- Gives the work spindle of a cutter grinder its fixed positions, for cutters with 2, 3, 4, 6, 8 and 12 teeth.
- Spindle: seat 64.03 mm in diameter and 22 mm long, ending at a shoulder of 70 mm. Positions count from that shoulder.
- Index pin: 5.96 mm thick, pointing at the spindle's axis, 14 mm from the shoulder. Its tip, chamfered by 1 mm, stops 38 mm from the axis when engaged and 44 mm when pulled.
- Room: the housing's bore of 88 mm.
- Load: 11 N m, if the motor is started with the pin in.
- Turns at about 320 rpm with the pin pulled, in a closed, greased housing.
- Needed: 200 a year.

The smallest number that 8 and 12 both divide is 24, and it serves all the other counts too. So the ring has 24 radial holes, 15° apart.

It is turned from C45, 86 mm outside, which leaves 1 mm to the housing and 1 mm to the pulled pin. The holes are reamed to 6 mm. They are 7 mm deep, while the pin enters 5 mm, so it never touches bottom. At their floor 3.4 mm of steel still stands between neighbours.

The pin's 0.04 mm of play in the hole becomes 0.04 x 100 / 43 = 0.09 mm at the rim of a 200 mm cutter.

The 64 mm bore is pressed onto the seat with 0.03 mm of interference, and an M5 set screw secures it. With the ring 20 mm long, that screw has its own place beside the row of holes.

Behind its chamfer the pin bears on 4 mm of the hole, from 39 to 43 mm off the axis. A wrong start puts 11,000 / 41 = 268 N on the pin, or 268 / (6 x 4) = 11.2 N/mm² on the hole's wall.

CAD program (OpenSCAD, mm):

```openscad
// Index ring. z = 0 is the middle of the row of holes; the end at z = 14 lies against the spindle's shoulder.

$fn = 96;
eps = 0.01;

DIVISIONS = 24;

outer_d = 86;
bore_d = 64;
bottom = -6;
top = 14;
lead = 0.5;

index_d = 6;
index_depth = 7;

// Index screw: M5 x 10 grub screw
screw_d = 5;
screw_length = 10;
screw_seat = [42, 0, 9];

// A ring about z with both outer edges chamfered by lead.
module ring_body() {
    r = outer_d / 2;
    rotate_extrude($fn = 288)
        polygon([
            [bore_d / 2, bottom],
            [r - lead, bottom],
            [r, bottom + lead],
            [r, top - lead],
            [r - lead, top],
            [bore_d / 2, top]
        ]);
}

module index_holes() {
    for (i = [0 : DIVISIONS - 1])
        rotate([0, 0, i * 360 / DIVISIONS])
            translate([outer_d / 2 - index_depth, 0, 0])
                rotate([0, 90, 0])
                    cylinder(d = index_d, h = index_depth + eps);
}

module tapped() {
    depth = screw_length + screw_d / 2;
    translate(screw_seat)
        rotate([0, 90, 0])
            translate([0, 0, -depth])
                cylinder(d = screw_d, h = depth + screw_d);
}

difference() {
    ring_body();
    index_holes();
    tapped();
}
```
